A passive finger exoskeleton needs an anchor on the finger's first bone, 800 a year, that carries the hinge at the middle knuckle and must go on over that gloved knuckle (22.2 mm wide, 20.8 high) to sit on a gloved bone 23.6 × 21 mm. From the knuckle's axis and the finger's middle plane, the next segment has round cheeks of 6.5 mm radius between 14.9 and 17.8 mm out, and inside them stop faces directly above the axis, which must be met 7° short of straight with 1.3 N m; it then swings to 100°, where a second pair of its stop faces, level with the axis on the fingertip side, must be met, bringing a gloved bone of about 22 × 19 mm up against the palm side. On each side a 5.92 mm hub for the cheek is clamped on by a screw in a pressed steel post with a 3.52 mm shank and a head 7 mm across, 0.5 thick, with flats 5 mm apart, which must neither turn nor touch the finger.

The stop's 1.3 N m tries to spread the collar, so I close it into a ring. Its room is 20 mm high: the knuckle squeezes through with 0.4 mm a side and then keeps it on.

PA12 printed in nylon powder gives this curved shape without a tool. Two lugs, 3.2 mm thick, stand 22.8 mm apart, inside the cheeks and 0.3 mm clear of them. Their bores are reamed in line to 3.5 mm, a 0.02 mm press on the post. A flatted pocket 0.6 mm deep keys the post's head below the inner face and leaves 2.6 mm of lug.

The stop shoulders meet their partners about 6.6 mm above the axis, so each takes 1,300 / 2 / 6.6 = 98 N. I cut the lug's eye back to 4.55 mm radius to make room for a 1.5 mm root radius under the shoulder. A lower shoulder ends flexion at 100°. The palm side is scalloped to a narrow band, so the curled finger is not pinched.

The part in build123d (millimetres):

```python
"""Finger collar. Closed ring on the finger's first bone, with two lugs toward the fingertip. Between its two tabs the palm side is cut back to a narrow band."""

import functools
import math
from bisect import bisect
from itertools import accumulate
from build123d import *

LINK = 30  # middle knuckle (PIP) to end knuckle (DIP)
STOP = 7  # every hinge meets its stop this far short of straight
PIP_FLEXION = 100
PIP_ROOM = 11.4
PIP_CHEEK = 6.5
PIP_EYE = 5
PIP_LUG = 3.2
GAP = 0.3  # between printed faces that pass; also the cheek's end play, to the lug and to the screw's head
STOP_R = 0.8  # between a lug's eye and its stop shoulder
PIP_UNDERCUT, PIP_STOP_R = 0.45, 1.5  # a finger collar's eye is cut back so far, and its shoulder stands on this wider radius
HEEL = -80  # angle of the lug's lower shoulder, which ends the flexion
BREAK = 0.15
LUG_BORE = 3.5
POST_HEAD_D = 7
POST_FLATS = 5
POST_SINK = 0.6
SEAT_PLAY = 0.25  # round the heads in their printed seats
EDGE_R = 0.3
PLATE_BLEND, PLATE_CROWN = 4.5, 45  # a side plate runs out into the oval over this height, and is crowned with this radius
OVER = 25  # half the length of a cut right across a unit
COLLAR_SKIN = [
    (-18, 12.8, -12, 11.5, 0, 2.05, 12.8, 1, 2.1),
    (-13, 12.8, -11.8, 11.3, 0, 2.05, 13.2, 1, 2.2),
    (-8, 13, -11.9, 11.3, 0, 2.1, 15.9, 2.5, 3),
    (-4, 13.3, -12, 11.3, 0, 2.3, 16.8, 4.6, 3.6),
    (0, 13.6, -12, 11.3, 0, 2.7, 16.8, 5.6, 3.6),
    (7, 13.8, -12, 11.3, 0, 3.4, 16.8, 5.6, 3.6),
]
COLLAR_ROOM = [  # the thick flanks are dished at half height, behind the lugs
    (-19, 11.6, -10.4, 10.2, 0, 2.05),
    (-13, 11.3, -10.1, 9.9, 0, 2.05),
    (-9.5, 11.3, -10, 10, 0, 2.05, 12.5, 1.5),
    (-7, 11.3, -10, 10, 0, 2.05, 12.1, 1.5),
    (-4.5, 11.3, -10.1, 10, 0, 2.15),
    (-2, PIP_ROOM, -10.2, 10.1, 0, 2.3),
    (8, PIP_ROOM, -10.2, 10.1, 0, 2.3),
]
COLLAR_REAR = [(-14.2, 13), (-15, 11), (-15.9, 8.3), (-14.3, 4.2), (-13.1, 0.2), (-13.4, -3.3), (-14.7, -6.4), (-16, -9), (-15.9, -11.1), (-14.3, -13)]
COLLAR_BROW = [(-4.8, 13), (-4.3, 11), (-3.2, 9.3), (-1.2, 8.1), (1.6, 7.3)]
COLLAR_THROAT = [(0.5, -6.2), (-2, -6.4), (-3.7, -7.2), (-4.5, -8.6), (-4.7, -10.4), (-4.7, -13)]
REAR_BEVEL, BEVEL_W, BEVEL_DEPTH = [(-13.7, 8), (-12.2, 5.2), (-11.3, 3.2), (-10.9, 0.5)], 2.2, 0.7  # the crease behind which a collar's rear edge is bevelled
PALM_SCALLOP = (11, 10.9)  # half width and half height of the room that a collar's palm side leaves for the middle bone at full flexion
RECESS_DEPTH = 4.8  # over which a recess opens
EYE_BLANK = 5.6  # the rim passes this far beyond a lug's axis, before its eye is cut
COLLAR_RECESS = (76, -15, -20, 1.1, 0.6)
PIP_KNUCKLE = (11.1, 10.4)
DIP_KNUCKLE = (9.5, 9.6)
MIDDLE_BONE = [(0, 0, 0, *PIP_KNUCKLE), (5.5, 0, 0.4, 11, 10.4), (10.5, 0, 0.6, 11.1, 9.4), (15, 0, 0.7, 11.1, 9.3), (19.5, 0, 0.7, 10.9, 9.3), (24, 0, 0.5, 10, 9.6), (LINK, 0, 0, *DIP_KNUCKLE)]


def polar(r, angle, x=0):
    return x + r * math.cos(math.radians(angle)), r * math.sin(math.radians(angle))


def section(x, half, z0, z1, mid, above, plate, reach, below):
    """The outline across the finger: an oval, with a flat plate raised on each side."""
    fine = []
    for k in range(241):
        t = math.pi * (k / 240 - 0.5)
        n = above if t > 0 else below
        y = half * abs(math.cos(t)) ** (2 / n)
        z = mid + (z1 - mid if t > 0 else z0 - mid) * abs(math.sin(t)) ** (2 / n)
        if plate > half:
            f = min(max((reach + PLATE_BLEND - abs(z)) / PLATE_BLEND, 0), 1)
            y += (plate - z * z / (2 * PLATE_CROWN) - y) * f * f * (3 - 2 * f) * math.tanh(2 * (plate - half))
        fine.append(Vector(x, y, z))
    run = [0, *accumulate((b - a).length for a, b in zip(fine, fine[1:]))]
    spots = [(bisect(run, s := run[-1] * k / 16) - 1, s) for k in range(1, 16)]
    side = [fine[i] + (fine[i + 1] - fine[i]) * ((s - run[i]) / (run[i + 1] - run[i])) for i, s in spots]
    points = [*side[7:], Vector(x, 0, z1), *(Vector(x, -p.Y, p.Z) for p in reversed(side)), Vector(x, 0, z0), *side[:7]]
    return Wire([Edge.make_spline(points, periodic=True, parameters=list(range(len(points) + 1)))])


def even(rows, count):
    """Rows at even steps, on curves that pass through the given ones and never overshoot them."""
    steps = [math.dist(a[:4], b[:4]) for a, b in zip(rows, rows[1:])]
    rates = [[(v - u) / h for u, v in zip(a, b)] for a, b, h in zip(rows, rows[1:], steps)]
    slopes = [rates[0], *([2 * p * q / (p + q) if p * q > 0 else 0 for p, q in zip(a, b)] for a, b in zip(rates, rates[1:])), rates[-1]]
    out = []
    for i in range(count):
        s, k = i * sum(steps) / (count - 1), 0
        while k < len(steps) - 1 and s > steps[k]:
            s, k = s - steps[k], k + 1
        t, h = s / steps[k], steps[k]
        out.append([(1 + 2 * t) * (1 - t) ** 2 * a + t * (1 - t) ** 2 * h * p + t * t * (3 - 2 * t) * b + t * t * (t - 1) * h * q for a, b, p, q in zip(rows[k], rows[k + 1], slopes[k], slopes[k + 1])])
    return out


def body(rows):
    """A smooth solid along x through the rows."""
    rows = [(*r, *(r[1], 2, r[5])[len(r) - 6:]) for r in rows]
    rows = even(rows, round(sum(math.dist(a[:4], b[:4]) for a, b in zip(rows, rows[1:])) / 2) + 2)
    return Solid.make_loft([section(*r) for r in rows])


def between(*rims):
    """All that lies between two rims, seen from the side."""
    with BuildPart() as prism:
        with BuildSketch(Plane.XZ):
            with BuildLine():
                for rim in rims:
                    Spline(*rim) if len(rim) > 2 else Line(*rim)
                Line(rims[0][0], rims[1][0])
                Line(rims[0][-1], rims[1][-1])
            make_face()
        extrude(amount=OVER, both=True)
    return prism.part


def half_shell(skin, room, rear, front, seats=None, clear=None):
    """The near half of a segment's wall, between two rounded rims; seats stand into its room, and clear is cut out of a rim."""
    with BuildPart() as wall:
        add(body(skin))
        add(body(room) - seats if seats else body(room), mode=Mode.SUBTRACT)
        add(between(rear, front) - clear if clear else between(rear, front), mode=Mode.INTERSECT)
        rims = [e for f in wall.faces().filter_by(GeomType.EXTRUSION) for e in f.edges()]
        fillet([e for f in wall.faces().filter_by(GeomType.BSPLINE) for e in f.edges() if e in rims], EDGE_R)
        split(bisect_by=Plane.XZ)
    return wall.part


def sector(r, start, end):
    with BuildSketch() as fan:
        with BuildLine():
            Polyline(polar(r, start), (0, 0), polar(r, end))
            ThreePointArc(polar(r, start), polar(r, (start + end) / 2), polar(r, end))
        make_face()
    return fan.sketch


def layer(y):
    """The plane across a hinge's axis, y out from the middle on the near side."""
    return Plane.XZ.offset(y)


@functools.cache
def lug_pockets(room, lug, cheek, eye, recess, stop_r=STOP_R):
    """What a hinge takes out of the segment that carries the lugs; their root lies toward +x."""
    top, leave, heading, opens, blend = recess
    with BuildPart() as pockets:
        with BuildSketch(Plane.XZ) as around:  # the eye, between the two stop shoulders
            add(sector(2 * cheek, 90 + STOP, 360 + HEEL))
            Circle(eye, mode=Mode.SUBTRACT)
            fillet(around.vertices().sort_by_distance((0, eye, 0))[0], stop_r)
            fillet(around.vertices().sort_by_distance((0, -eye, 0))[0], GAP)
        extrude(amount=OVER)
        for y, flare in ((room + lug, 0), (room + lug + RECESS_DEPTH, 2 * opens)):  # recess for the cheek, running out toward the palm
            r = cheek + GAP + flare
            start = Vector(polar(r, leave + 3 * flare))
            end = start + Vector(polar(2 * cheek, heading))
            with BuildSketch(layer(y)) as outline:
                with BuildLine():
                    ThreePointArc(polar(r, top), polar(r, top / 2), start)
                    Polyline(start, end, (end.X, -3 * cheek), (-2 * cheek, -3 * cheek), (-2 * cheek, 2 * cheek), (polar(r, top)[0], 2 * cheek), polar(r, top))
                make_face()
                fillet(outline.vertices().sort_by_distance(start)[0], blend)
        loft(ruled=True)
        with BuildSketch(Plane.XZ):  # pocket that keys the post's head, long in the direction in which the stop pulls on it
            Circle(POST_HEAD_D / 2 + SEAT_PLAY)
            Rectangle(OVER, POST_FLATS + 2 * SEAT_PLAY, mode=Mode.INTERSECT)
        extrude(amount=room + POST_SINK)
        with BuildSketch(Plane.XY):  # the post's bore, with a lead-in
            seat, r = room + POST_SINK, LUG_BORE / 2
            Polygon((0, -seat), (r + BREAK, -seat), (r, -seat - BREAK), (r, -OVER), (0, -OVER), align=None)
        revolve(axis=Axis.Y)
        mirror(about=Plane.XZ)
    return pockets.part


def round_end(x, r, start, end, steps=8):
    return [polar(r, start + (end - start) * k / steps, x) for k in range(steps + 1)]


BACKWARD = Rot(0, 0, 180)


def curled_bone():
    """The room of the finger's middle bone at full flexion, in the collar's frame."""
    with BuildPart() as bone:
        with BuildSketch(Plane.YZ.rotated((0, PIP_FLEXION, 0))):
            with Locations((0, MIDDLE_BONE[2][2])):
                Ellipse(*PALM_SCALLOP)
        extrude(amount=OVER)
    return bone.part


def rear_bevel(count=6):
    """The facet along the upper flank of a finger collar's rear edge, on the near side; it runs out at both ends."""
    skin, crease = body(COLLAR_SKIN), Edge.make_spline([Vector(x, -OVER, z) for x, z in REAR_BEVEL])
    sections = []
    for k in range(count + 1):
        back = (crease % (k / count)).cross(Vector(0, 1, 0)) * -BEVEL_W
        front, rear = (skin.find_intersection_points(Axis(crease @ (k / count) + step, (0, 1, 0)))[0][0] for step in (Vector(), back))
        fade = (BEVEL_DEPTH + BREAK) * (1 - math.sin(math.pi * k / count))
        front, rear, out = front + (0, -BREAK, 0), rear + (0, BEVEL_DEPTH - fade, 0), Vector(0, -BEVEL_W, 0)
        past = rear + (rear - front) / 2
        sections.append(Wire.make_polygon([front, past, past + out, front + out]))
    return Solid.make_loft(sections)


with BuildPart() as collar:
    add(half_shell(COLLAR_SKIN, COLLAR_ROOM, COLLAR_REAR, COLLAR_BROW + round_end(0, EYE_BLANK, 45, -45, 2) + COLLAR_THROAT, clear=curled_bone()))
    add(BACKWARD * lug_pockets(PIP_ROOM, PIP_LUG, PIP_CHEEK, PIP_EYE - PIP_UNDERCUT, COLLAR_RECESS, PIP_STOP_R), mode=Mode.SUBTRACT)
    add(rear_bevel(), mode=Mode.SUBTRACT)
    mirror(about=Plane.XZ)

result = collar.part
```
